A drone pilot's tray has two decks. This is the lower one, which carries the transmitter and a monitor on rods. The pilot holds the tray against the waist, or sets it on the ground. Datum: midway between the monitor's front posts; y points away from the pilot.

- The transmitter stands on x = ±86, y = 44 to 188. Its battery door, underneath, must open with it in place.
- Posts at (±101.5, 0) and stays at (±95, 172) are 6 mm rods with M3 threads in their ends.
- Spacers to the upper deck, also M3, stand at (0, 17), (±159, 52) and (±128, 158).
- Four rubber feet, 12 mm wide with M3 studs and nuts on top, must keep clear of the transmitter.

The loaded tray weighs 1.7 kg. Stay within 400 x 250 mm. We make 50 a year.

All loads here are light, so a flat sheet is enough. I rout it from 3 mm ABS, which weighs about 3.2 kg/m2 and is kind to the hands and the waist.

A window of 110 x 80 mm under the transmitter reaches its battery door. It leaves at least 28 mm of deck all round for the transmitter to rest on, and its corners have a 12 mm radius so that no crack starts there.

The near edge is hollowed to sit against the body. The sides widen to about 345 mm over all, to reach the outer spacers. At the far side a tail runs out to y = 204, so the rear feet can stand at y = 195 with their nuts clear of the transmitter. The front feet are at y = 6, and both pairs at x = ±85.

Every fixing hole is 3.2 mm, so one cutter does them all.

The model, in CadQuery:

```python
"""Lower deck."""

import cadquery as cq

M3_CLEAR = 3.2
DECK_T = 3
DECK_SPACERS = [(0, 17), (-159, 52), (159, 52), (-128, 158), (128, 158)]
DECK_FEET = [(x * 85, y) for x in (-1, 1) for y in (6, 30 + 165)]
MAST_X = 101.5
STAY_X = 95
STAY_Y = 172


def rounded(points, thickness):
    """A polygonal plate with round corners; a point's third number is its own radius."""
    plate = cq.Workplane("XY").polyline([p[:2] for p in points]).close().extrude(thickness)
    for x, y, r in points:
        corner = cq.selectors.NearestToPointSelector((x, y, thickness / 2))
        plate = plate.edges("|Z").edges(corner).fillet(r)
    return plate


def both_sides(half):
    """An outline from its right half."""
    return half + [(-p[0], *p[1:]) for p in reversed(half) if p[0]]


DECK_EDGE = [(0, 12, 250), (100, -11, 40), (131, -11, 12), (131, 34, 3), (174, 44, 12), (157, 150, 50), (132, 184, 30)]
MAST_FEET = [(side * MAST_X, 0) for side in (-1, 1)] + [(side * STAY_X, STAY_Y) for side in (-1, 1)]

# reaches the transmitter's battery
window = (
    cq.Workplane("XY")
    .box(110, 80, DECK_T, centered=(True, True, False))
    .edges("|Z")
    .fillet(12)
    .translate((0, 112, 0))
)

result = (
    rounded(both_sides(DECK_EDGE + [(102, 186, 6), (98, 204, 8)]), DECK_T)
    .faces(">Z")
    .workplane(origin=(0, 0, 0))
    .pushPoints(DECK_SPACERS + DECK_FEET + MAST_FEET)
    .hole(M3_CLEAR)
    .cut(window)
)
```
